- Inner frame of a desk voice device: holds the battery behind the main board and ties the face to the rear wall. 3,000 a year.
- Datum: middle of the housing's lower front edge; x right, y back, z up, mm.
- Main board: rear face y 9.2, holes 2.0 at x ±18.1, z 6.1 and 37.3. Its plugs reach y 15.5, and side ones must stay reachable.
- Antenna jack at x −6, z 31.9, plugged from behind.
- Battery: 30 wide, 32 high, 6 thick, centre z 20, on 0.5 tape with a pull tab at the top; its lead leaves there too.
- Rear wall: two seats 4.4 across, floors at y 39, x ±18.8, z 21.8, with 2.0 screw holes.
- Socket board: front edge y 29.8, z 6.5 to 7.5, 35 wide. A plug at x −11 pushes it forwards with 20 N.
- The face pushes back with 30 N.
- Housing inside: 43.2 square at the rear.

Board, battery and rear wall lie one behind the other, so one ABS moulding can join them: a tray on four legs, with two posts behind.

- Legs 9.6 long lift the 1.5 floor over the plugs. They are hollow, so 1.7 x 8 screws sit at their feet and clamp the board. The sides between them stay open for the plugs.
- The tray is 30.6 x 32.8 inside with 1.1 walls. Its top is open 26 wide for lead and tab, and the floor is slotted over the antenna jack.
- The posts taper from 4.4 to 4.0 and end on about 6 mm² each: 15 N gives 2.5 MPa. They are cored from the front, to avoid thick plastic, and webbed to the tray.
- Two fingers run on from the side walls to 0.2 before the socket board. The nearer one takes 17 N on about 0.9 mm², or 19 MPa.

All of it draws along y, so a two-plate mould does.

The part in FreeCAD (millimetres):

```python
"""Carrier."""

import math
import FreeCAD as App
import Part
from FreeCAD import Vector

WIDTH = 48
HEIGHT = 48
DEPTH = 42
EDGE = 0.5
MID = HEIGHT / 2
WALL = 2
DRAFT = 0.6
BACK = DEPTH - WALL
PLAY, LEAD_IN = 0.2, 0.3  # between a moulded face and what it locates, and the chamfer that leads it in
MAIN = (40.6, 37, 1)
MAIN_Y = 8.2
MAIN_Z = 21.7
SCREW_X, SCREW_V = 18.1, 15.6
MAIN_HOLES = [(i * SCREW_X, k * SCREW_V) for i in (-1, 1) for k in (-1, 1)]
MAIN_SCREWS = [(x, MAIN_Z + v) for x, v in MAIN_HOLES]
PILOT_D = 1.4
CLEAR_D = 2
HEAD_ROOM = 3.6
LONG_SCREW = 8
TIP_ROOM = 0.55
MODULE_AT = (0, 3.1, 0)
JACK_AT = (6, 7.14)
JACK_ROOM = 5
CARRIER_Y, CARRIER_T, TRAY_T = 18.8, 1.5, 1.1
CELL = (30, 32, 6)
CELL_Z = 20
CELL_PLAY = (0.3, 0.4)
TAPE = (7, 34, 0.5)
TRAY_Y = CARRIER_Y + CARRIER_T
CELL_Y = TRAY_Y + TAPE[2]
CARRIER_REAR = CELL_Y + CELL[2] + CELL_PLAY[1]
LEG_W, FOOT_T = 5.8, 1.5
FOOT_Y = MAIN_Y + MAIN[2]
TRAY_GATE, FINGER_H, TRAY_R = 26, 6.5, 0.6
POSTS = [(-18.8, 21.8), (18.8, 21.8)]
POST_D, POST_BORE, POST_WEB = 4.4, 2.2, 2  # at the root
SEAT_FLOOR = 1.5
LOCK_SINK = 1.5
LOCK_Y = DEPTH - LOCK_SINK
POST_END = LOCK_Y - SEAT_FLOOR
POST_PILOT = LONG_SCREW - SEAT_FLOOR + TIP_ROOM
SOCKET_BOARD, SOCKET_BOARD_Z = (35, 11, 1), 6.5
SOCKET_BOARD_SINK = 0.8  # its edge lies in the rear wall, so that the receptacle's mouth is flush
SOCKET_BOARD_FRONT = BACK + SOCKET_BOARD_SINK - SOCKET_BOARD[1]
Y = Vector(0, 1, 0)
CARRIER_PILOTS = [(Vector(x, POST_END, z), -Y, POST_PILOT) for x, z in POSTS]


def lean(length, angle=DRAFT):
    """How far a drafted face moves over a length."""
    return length * math.tan(math.radians(angle))


def tray_outline(width, height, radius, y):
    """A rounded rectangle around the cell's axis, at depth y."""
    arcs = []
    for i, k, start in ((1, 1, 0), (-1, 1, 90), (-1, -1, 180), (1, -1, 270)):
        x, z = i * (width / 2 - radius), CELL_Z + k * (height / 2 - radius)
        angles = [math.radians(start + turn) for turn in (0, 45, 90)]
        arcs.append([Vector(x + radius * math.cos(a), y, z + radius * math.sin(a)) for a in angles])
    edges = []
    for n, arc in enumerate(arcs):
        edges.append(Part.Arc(*arc).toShape())
        edges.append(Part.makeLine(arc[2], arcs[(n + 1) % 4][0]))
    return Part.Wire(edges)


def lug(x, z, width):
    """A strip of the floor with round ends, centred at -x and x."""
    r = width / 2
    y = CARRIER_Y
    outline = Part.Wire([
        Part.makeLine(Vector(-x, y, z - r), Vector(x, y, z - r)),
        Part.Arc(Vector(x, y, z - r), Vector(x + r, y, z), Vector(x, y, z + r)).toShape(),
        Part.makeLine(Vector(x, y, z + r), Vector(-x, y, z + r)),
        Part.Arc(Vector(-x, y, z + r), Vector(-x - r, y, z), Vector(-x, y, z - r)).toShape(),
    ])
    return Part.Face(outline).extrude(Y * CARRIER_T)


def web_outline(x, z, width, y):
    """A square around x and z, at depth y."""
    r = width / 2
    corners = [(-r, -r), (r, -r), (r, r), (-r, r), (-r, -r)]
    return Part.makePolygon([Vector(x + i, y, z + k) for i, k in corners])


def gate_outline(y):
    """The opening in the tray's top with the slot over the jack, at depth y."""
    grow = lean(y - CARRIER_Y)
    half = TRAY_GATE / 2 + grow
    low = CELL_Z + CELL[1] / 2 - grow
    high = CELL_Z + CELL[1] / 2 + MID + grow
    r = JACK_ROOM / 2 + grow
    x, z = AT_JACK
    arc = Part.Arc(Vector(x - r, y, z), Vector(x, y, z - r), Vector(x + r, y, z)).toShape()
    corners = [(x + r, z), (x + r, low), (half, low), (half, high),
               (-half, high), (-half, low), (x - r, low), (x - r, z)]
    points = [Vector(i, y, k) for i, k in corners]
    return Part.Wire([arc] + [Part.makeLine(a, b) for a, b in zip(points, points[1:])])


def pilots(rows):
    """What the pilot holes take away, each with its draft and its lead-in."""
    holes = []
    for mouth, way, depth in rows:
        holes.append(Part.makeCone(PILOT_D / 2, PILOT_D / 2 - lean(depth), depth, mouth, way))
        holes.append(Part.makeCone(PILOT_D / 2 + LEAD_IN, PILOT_D / 2 - LEAD_IN, 2 * LEAD_IN, mouth, way))
    return holes


def make_carrier():
    """A tray on four hollow legs, which the main board's screws hold; the cell lies in it from the rear, between two posts."""
    pocket_w, pocket_h = CELL[0] + 2 * CELL_PLAY[0], CELL[1] + 2 * CELL_PLAY[1]
    tray = (pocket_w + 2 * TRAY_T, pocket_h + 2 * TRAY_T, TRAY_R + TRAY_T)
    finger_y = SOCKET_BOARD_FRONT - PLAY

    # Floor, with a lug for each leg and post
    floor = Part.Face(tray_outline(*tray, CARRIER_Y)).extrude(Y * CARRIER_T)
    lugs = [lug(SCREW_X, MAIN_Z + v, LEG_W) for v in (-SCREW_V, SCREW_V)]
    lugs.append(lug(POSTS[1][0], POSTS[0][1], POST_D))
    carrier = floor.fuse(lugs).removeSplitter()

    # The tray's walls; at the bottom they run on as two fingers, which take the push of the USB plug from the socket board
    d = lean(finger_y - TRAY_Y)
    walls = Part.makeLoft([
        tray_outline(*tray, TRAY_Y),
        tray_outline(tray[0] - 2 * d, tray[1] - 2 * d, tray[2] - d, finger_y),
    ], True, True)
    pocket = Part.makeLoft([
        tray_outline(pocket_w, pocket_h, TRAY_R + PLAY, TRAY_Y),
        tray_outline(pocket_w + 2 * d, pocket_h + 2 * d, TRAY_R + PLAY + d, finger_y),
    ], True, True)
    pocket = pocket.makeFillet(TRAY_R, [e for e in pocket.Edges if abs(e.CenterOfMass.y - TRAY_Y) < 0.01])
    carrier = carrier.fuse(walls).removeSplitter().cut(pocket)
    rear = Part.makeBox(WIDTH, finger_y - CARRIER_REAR, HEIGHT, Vector(-WIDTH / 2, CARRIER_REAR, 0))
    finger_z = SOCKET_BOARD_Z + SOCKET_BOARD[2] / 2
    fingers = [
        Part.makeBox(LEG_W, finger_y - CARRIER_REAR, FINGER_H,
                     Vector(x - LEG_W / 2, CARRIER_REAR, finger_z - FINGER_H / 2))
        for x in (-tray[0] / 2, tray[0] / 2)
    ]
    carrier = carrier.cut(rear.cut(fingers))

    # Legs, with a well for each screw
    leg_h = CARRIER_Y - FOOT_Y
    legs = [Part.makeCone(LEG_W / 2, LEG_W / 2 - lean(leg_h), leg_h, Vector(x, CARRIER_Y, z), -Y)
            for x, z in MAIN_SCREWS]
    carrier = carrier.fuse(legs).removeSplitter()
    well_y = FOOT_Y + FOOT_T
    well_h = POST_END - well_y
    wells = [Part.makeCone(HEAD_ROOM / 2, HEAD_ROOM / 2 + lean(well_h), well_h, Vector(x, well_y, z), Y)
             for x, z in MAIN_SCREWS]
    carrier = carrier.cut(wells)
    carrier = carrier.cut([Part.makeCylinder(CLEAR_D / 2, FOOT_T, Vector(x, FOOT_Y, z), Y) for x, z in MAIN_SCREWS])

    # Posts, webbed to the walls and cored from the front as far as their pilots
    post_h = POST_END - TRAY_Y
    posts = []
    for x, z in POSTS:
        post = Part.makeCone(POST_D / 2, POST_D / 2 - lean(post_h), post_h, Vector(x, TRAY_Y, z), Y)
        posts.append(post.makeChamfer(LEAD_IN, [e for e in post.Edges if e.BoundBox.YMin > POST_END - 0.01]))
    carrier = carrier.fuse(posts).removeSplitter()
    web_x = (tray[0] + EDGE) / 2
    web_end = POST_WEB - 2 * lean(CARRIER_REAR - TRAY_Y)
    webs = [
        Part.makeLoft([
            web_outline(x, POSTS[0][1], POST_WEB, TRAY_Y),
            web_outline(x, POSTS[0][1], web_end, CARRIER_REAR),
        ], True, True)
        for x in (-web_x, web_x)
    ]
    carrier = carrier.fuse(webs).removeSplitter()
    bore_h = POST_END - POST_PILOT - CARRIER_Y
    bores = [Part.makeCone(POST_BORE / 2, POST_BORE / 2 - lean(bore_h), bore_h, Vector(x, CARRIER_Y, z), Y)
             for x, z in POSTS]
    carrier = carrier.cut(bores)
    carrier = carrier.cut(pilots(CARRIER_PILOTS))

    # The tray's top is open for the cell's lead and the tape's tab, and its floor is slotted over the module's jack
    gate = Part.makeLoft([gate_outline(CARRIER_Y), gate_outline(finger_y)], True, True)
    return carrier.cut(gate).removeSplitter()


AT_JACK = (-MODULE_AT[0] - JACK_AT[0], MAIN_Z + MODULE_AT[1] + JACK_AT[1])

result = make_carrier()
Part.show(result)
```
